Inside a sealed box, a gear motor's shaft must leave through the wall exactly in the middle of a lip seal. The bracket joins motor and box.

Datum: the motor's front face on its shaft axis; z toward the wall, y up, in mm.

- Motor: pilot 22 in diameter and 2.5 high, four M3 threads on a 28 circle, 8 mm shaft, mass 385 g, torque 0.9 N m.
- Wall: at z 14.6, with a raised pad, 20 wide, at z 12.8. In it is a 16.1 bore, in line with the seal; the seal's seat starts at z 16.7.
- Two box bosses: tops at y −10.3, at x ±14, z 10.9, for 3.5 mm thread-forming screws driven from above.
- Room: x ±20.4, box floor at y −19.8. Level with the bosses' tops, the wall meets the box's side, at x 20.5, in a corner of radius 7.6; for the motor on the other side of the box, this corner is at x −20.5.
- Ribs in the box and its cover hold the motor's can at z −78.5, and carry its tail.
- The motor is lowered in with its bracket, then pushed toward the wall.
- Dry, up to 60 °C. 120,000 a year.

Alignment with the seal matters most, so the bracket carries its own centring at both ends. On one face a 22.1 mm recess takes the motor's pilot. On the other a 16 mm nose enters the wall's bore with 0.1 mm of play and stops 0.4 mm short of the seal's seat. Its own bore clears the shaft.

PBT-GF30 is stiff and keeps its size when warm; it is injection moulded. The plate is 39 × 38 mm and 4.5 mm thick, with four 3.3 mm holes for the motor's screws.

Two feet, 3 mm thick, reach over the bosses beside the nose, where a driver comes straight down. They take the torque: 0.9 N m over 28 mm is 32 N a foot. On a lever of 6.4 mm, a root 7.2 mm wide is stressed by 32 × 6.4 / 10.8 = 19 MPa. Their outer corners are cut back to clear the box.

CAD program (build123d, mm):

```python
"""Motor bracket. On the gear motor's face: its 22 mm pilot and four M3 holes on a circle of 28; y is up. Its nose centres the shaft in the seal."""

import math
from build123d import *

ADD = Mode.ADD
CUT = Mode.SUBTRACT
WALL = 3
DRAFT = 1
PIN_DRAFT = 0.5
MEDIUM = dict(d=3.5, length=13, pilot=2.8, clear=3.9, boss=8, head=6.6)
TOOTH_PITCH = 10.57
DRIVE_GROOVES = 35
REAR_GROOVES = 18
TRACK_T = 3.5
LUG_H = 7
DRIVE_R, REAR_R = (n * TOOTH_PITCH / math.tau - TRACK_T / 2 for n in (DRIVE_GROOVES, REAR_GROOVES))
FRONT_AXLE = (-161, DRIVE_R + TRACK_T + LUG_H)
MODULE = 1.5
PINION_Z = 12
RING_Z = 68
DRIVE_ANGLE = -20
SHAFT_D = 8


def polar(centre, radius, angle):
    return centre[0] + radius * math.cos(math.radians(angle)), centre[1] + radius * math.sin(math.radians(angle))


DRIVE_AXIS = polar(FRONT_AXLE, MODULE * (RING_Z - PINION_Z) / 2, DRIVE_ANGLE)
MOTOR_PCD = 28
MOTOR_FACE_Y = 114.5
BRACKET_T = 4.5
BRACKET_PILOT_D = 16
BRACKET_SCREW = (14, 125.4)
BRACKET_FOOT_Z = 43
SEAL_W = 7
SEAL_BOSS_Y = 138.7


def oblong(x, y, r=0, grow=0):
    with BuildSketch() as outline:
        with Locations(((x[0] + x[1]) / 2, (y[0] + y[1]) / 2)):
            size = abs(x[1] - x[0]) + 2 * grow, abs(y[1] - y[0]) + 2 * grow
            RectangleRounded(*size, r + grow) if r and r + grow > 0 else Rectangle(*size)
    return outline.sketch


def shape(points, r=0):
    area = sum(a[0] * b[1] - a[1] * b[0] for a, b in zip(points, [*points[1:], points[0]]))
    with BuildSketch() as outline:
        Polygon(*(points if area > 0 else points[::-1]), align=None)
        if r:
            fillet(outline.vertices(), r)
    return outline.sketch


def pad(outlines, z0, z1, mode=ADD, draft=DRAFT, on=Plane.XY):
    """Extrudes outlines from z0 to z1; the draft narrows them toward z1."""
    faces = [face for outline in (outlines if isinstance(outlines, list) else [outlines]) for face in outline.faces()]
    faces = [on.offset(z0) * (face if face.normal_at().Z * (z1 - z0) > 0 else -face) for face in faces]
    return extrude(faces, amount=abs(z1 - z0), taper=draft, mode=mode)


def peg(spots, z0, z1, d, mode=ADD, draft=DRAFT, on=Plane.XY):
    """Round bosses or cored holes, d across at z0; the draft narrows them toward z1."""
    far = d / 2 - abs(z1 - z0) * math.tan(math.radians(draft))
    with Locations(*[on.location * Location((x, y, (z0 + z1) / 2), (180 * (z1 < z0), 0, 17)) for x, y in spots]):
        return Cone(d / 2, far, abs(z1 - z0), mode=mode) if draft else Cylinder(d / 2, abs(z1 - z0), mode=mode)


def turned(profile, mode=ADD, at=(0, 0)):
    """Revolves a profile of (radius, height) about an upright axis."""
    return revolve(Pos(*at) * (Plane.XZ * shape(profile)), Axis((*at, 0), (0, 0, 1)), mode=mode)


def wide(half):
    return -half, half


DRIVE_SEAL_Y = SEAL_BOSS_Y - 0.5 - SEAL_W
MOTOR_SCREWS = [polar((0, 0), MOTOR_PCD / 2, 90 * k) for k in range(4)]

foot, screw, nose = BRACKET_FOOT_Z - DRIVE_AXIS[1], BRACKET_SCREW[1] - MOTOR_FACE_Y, DRIVE_SEAL_Y - 0.4 - MOTOR_FACE_Y
r = BRACKET_PILOT_D / 2
with BuildPart() as bracket:
    pad(oblong(wide(19.5), wide(19), 3), 0, BRACKET_T, draft=PIN_DRAFT)
    turned([(0, BRACKET_T), (r + 0.12, BRACKET_T), (r, nose - 4.5), (r, nose - 0.8), (r - 0.6, nose), (0, nose)])
    for way in (1, -1):
        x = way * BRACKET_SCREW[0]
        pad(oblong((x - 3.6, x + 3.6), (foot, foot + WALL), 0, 0.05), BRACKET_T, screw + 3.3, draft=PIN_DRAFT)
        pad(shape([(x + way * a, screw + b) for a, b in ((0.9, 3.4), (4, 1.5), (4, 3.4))]), 1 - foot, -foot - WALL - 1, CUT, 0, Plane.XZ)  # clears the box's corner
        peg([(x, screw)], 1 - foot, -foot - WALL - 1, MEDIUM["clear"], CUT, 0, Plane.XZ)
    peg([(0, 0)], 0, 2.6, 22.1, CUT, 0)
    peg([(0, 0)], nose, 2, SHAFT_D + 2.6, CUT)
    peg(MOTOR_SCREWS, 0, BRACKET_T, 3.3, CUT, 0)

result = bracket.part
```
